A hand-pumped resin gun needs the lever that the fingers pull. Take the pivot axis as datum, with x to the rear and z up.

- It swings 30.5° on a 6 mm rivet at (0, 0), through a fixed boss 13 mm wide and 13 mm in diameter.
- The boss stands on a fixed web 6 mm wide, which the lever must straddle throughout its swing. The web's lower edge runs from (-35.5, 4.7) to (8, -22.8).
- A second such rivet at (2.9, 11.6) pushes a steel tail, 12 mm wide, forward with 1.5 kN.
- Both rivets have a 6 mm shank for 22.5 mm under the head, then a 5 mm neck; they clamp 24.5 mm in all.
- Four fingers pull from the front with up to 250 N. Their lever should be long: 1.5 kN must need at most 250 N at 110 mm from the pivot.
- At the end of the swing it closes on a fixed grip 19.6 mm wide, whose lower end is 138 mm below the pivot.
- Outdoor use, with dust and resin.
- 50,000 a year.

The lever needs a fork at the top and a comfortable face below, which suits a die casting in aluminium A380. I make it a channel open to the rear, so the core pulls straight out and the fingers meet a closed, rounded face with four hollows.

The tip lies about 140 mm from the pivot. At 110 mm the pull is 1,500 × 12 / 110 = 164 N before friction, which leaves room for losses.

The cheeks stand 14.1 mm apart at the pivot, about 0.5 mm clear of the boss on each side, and are about 5 mm thick there. Lower down the lever narrows to about 17 mm, with walls of about 3 mm.

Both rivet holes are drilled in one jig, so that their 12 mm spacing holds. They are 6.1 mm for the shank and step down to 5.1 mm in the far cheek, which gives the rivet's shoulder a seat. Powder coat protects the surface.

The model, in FreeCAD:

```python
"""Trigger, with x to the rear and z up. The pivot axis is at (PIVOT_X, PIVOT_Z), not at the origin."""

import FreeCAD as App
import Part
from FreeCAD import Vector
from math import copysign, cos, radians, sin, tan

DRILL_POINT = 1 / tan(radians(59))
PIVOT_X = 37.5
PIVOT_Z = -26
PIN_ARM = 12
PIN_ANGLE = 14
PIN_X, PIN_Z = PIVOT_X + PIN_ARM * sin(radians(PIN_ANGLE)), PIVOT_Z + PIN_ARM * cos(radians(PIN_ANGLE))
RIVETS = [(PIVOT_X, PIVOT_Z), (PIN_X, PIN_Z)]
RIVET_GRIP = 24.5
RIVET_SHANK = 22.5
RIVET_HOLE = 6.1
NECK_HOLE = 5.1
RIVET_SINK = 7.2
DRAFT = 2
SIDE_DRAFT = 1
SLOPE = tan(radians(DRAFT))
WALL_X = 55
RIB_T = 4
RIB_FRONT = WALL_X - RIB_T
WALL_MID = WALL_X - RIB_T / 2
HANDLE_R, HOLLOW_R, SECTIONS = 5, 2.5, 44
TRIGGER_HALF, TRIGGER_HOLLOW_HALF, TRIGGER_WAIST = 11.5, 5.5, (-50, -80, 3)
TRIGGER_FACE = [(28, -6), (27.5, -18), (25.5, -26), (17.5, -34), (8.5, -43), (0.5, -51), (-1.5, -55.5), (0.5, -64.5), (-1, -70.5),
                (-4, -76), (-2, -84), (-2, -92.5), (-5.5, -100.5), (-4, -108.5), (-5, -116), (-8, -123), (-7, -132), (-8.5, -141),
                (-14, -149.5), (-17.5, -153.5), (-20, -157)]
TRIGGER_TIP, TRIGGER_TOP = -155.5, -8
TRIGGER_BACK = [(-11, TRIGGER_TIP, 6), (5, -131.5, 50), (9, -89, 35), (32, -45.5, 30), (45, -30.5, 14), (47.5, TRIGGER_TOP, 6.5)]
TRIGGER_SIDE = [(-17.5, TRIGGER_TIP, 1.5), *TRIGGER_BACK, (35.3, TRIGGER_TOP, 6.5), (24.4, -27), (-17.5, -27)]
TRIGGER_HOLLOW = [(31, -26), (13.5, -43), (4, -55.5), (3.5, -66), (1.5, -78), (1, -92.5), (-1, -107), (-2.5, -119), (-4, -133.5),
                  (-4.5, -144), (-3, -152)]
GAP_HALF, GAP_ENDS = 7.05, [(5, -27.5, 0), (55, -59, 2.5)]  # between the cheeks, at the pivot; (x, floor, top)


def outline(corners):
    """A closed wire, from corners (x, y, z) or (x, y, z, fillet radius)."""
    points = [Vector(*c[:3]) for c in corners]
    edges = []
    first = last = None
    for i, corner in enumerate(corners):
        p, radius = points[i], corner[3] if corner[3:] else 0
        start = end = p
        if radius:
            back = (points[i - 1] - p).normalize()
            ahead = (points[(i + 1) % len(points)] - p).normalize()
            half_angle = back.getAngle(ahead) / 2
            start = p + back * (radius / tan(half_angle))
            end = p + ahead * (radius / tan(half_angle))
            middle = p + (back + ahead).normalize() * (radius / sin(half_angle) - radius)
        if i:
            edges.append(Part.LineSegment(last, start).toShape())
        else:
            first = start
        if radius:
            edges.append(Part.Arc(start, middle, end).toShape())
        last = end
    edges.append(Part.LineSegment(last, first).toShape())
    return Part.Wire(edges)


def handle(points, reach, radius, half, taper, waist=(0, -1, 0)):
    """The -y half of a bar, from its rounded face through points to x = reach; its side has the draft taper along x."""
    path = Part.BSplineCurve()
    path.interpolate([Vector(x, 0, z) for x, z in points])
    lean, flare = copysign(SLOPE, reach - points[0][0]), tan(radians(taper))
    sections = []
    for point in path.toShape().discretize(Number=SECTIONS + 1):
        x, z = point.x, point.z
        share = min(max((z - waist[0]) / (waist[1] - waist[0]), 0), 1)
        side = half - waist[2] * share * share * (3 - 2 * share)
        sections.append(outline([
            (reach, 0, z),
            (x, 0, z),
            (x + lean * side, -side - x * flare, z, radius),
            (reach, -side - reach * flare, z),
        ]))
    return Part.makeLoft(sections, True, False, False, 8)


def trigger_half():
    """The outside of the trigger on the -y side."""
    wire = outline([(x, 1, z, *fillet) for x, z, *fillet in TRIGGER_SIDE])
    side = Part.Face(wire).extrude(Vector(0, -RIVET_GRIP, 0))
    return handle(TRIGGER_FACE, WALL_MID, HANDLE_R, TRIGGER_HALF, SIDE_DRAFT, TRIGGER_WAIST).common(side)


def trigger_hollow():
    """Half of the gap between the cheeks and of the channel below it, open to the rear."""
    ends = []
    for x, floor, top in GAP_ENDS:
        width = GAP_HALF + (x - PIVOT_X) * SLOPE
        ends.append(outline([(x, -width, floor), (x, 0, floor), (x, 0, top), (x, -width, top)]))
    gap = Part.makeLoft(ends, True, True)
    return gap.fuse(handle(TRIGGER_HOLLOW, RIB_FRONT, HOLLOW_R, TRIGGER_HOLLOW_HALF, DRAFT))


def rivet_hole(x, z):
    """What the countersink, the drill and the neck drill take out, from the -y side."""
    profile = [
        (0, -1),
        (RIVET_SINK / 2, -1),
        (RIVET_SINK / 2, 0),
        (RIVET_HOLE / 2, (RIVET_SINK - RIVET_HOLE) / 2),
        (RIVET_HOLE / 2, RIVET_SHANK),
        (NECK_HOLE / 2, RIVET_SHANK + (RIVET_HOLE - NECK_HOLE) / 2 * DRILL_POINT),
        (NECK_HOLE / 2, RIVET_GRIP + 1),
        (0, RIVET_GRIP + 1),
    ]
    points = [Vector(x + r, y - RIVET_GRIP / 2, z) for r, y in profile]
    face = Part.Face(Part.makePolygon(points + points[:1]))
    return face.revolve(Vector(x, 0, z), Vector(0, 1, 0), 360)


half = trigger_half().cut(trigger_hollow())
result = half.fuse(half.mirror(Vector(0, 0, 0), Vector(0, 1, 0))).removeSplitter()
for rivet_x, rivet_z in RIVETS:
    result = result.cut(rivet_hole(rivet_x, rivet_z))
Part.show(result)
```
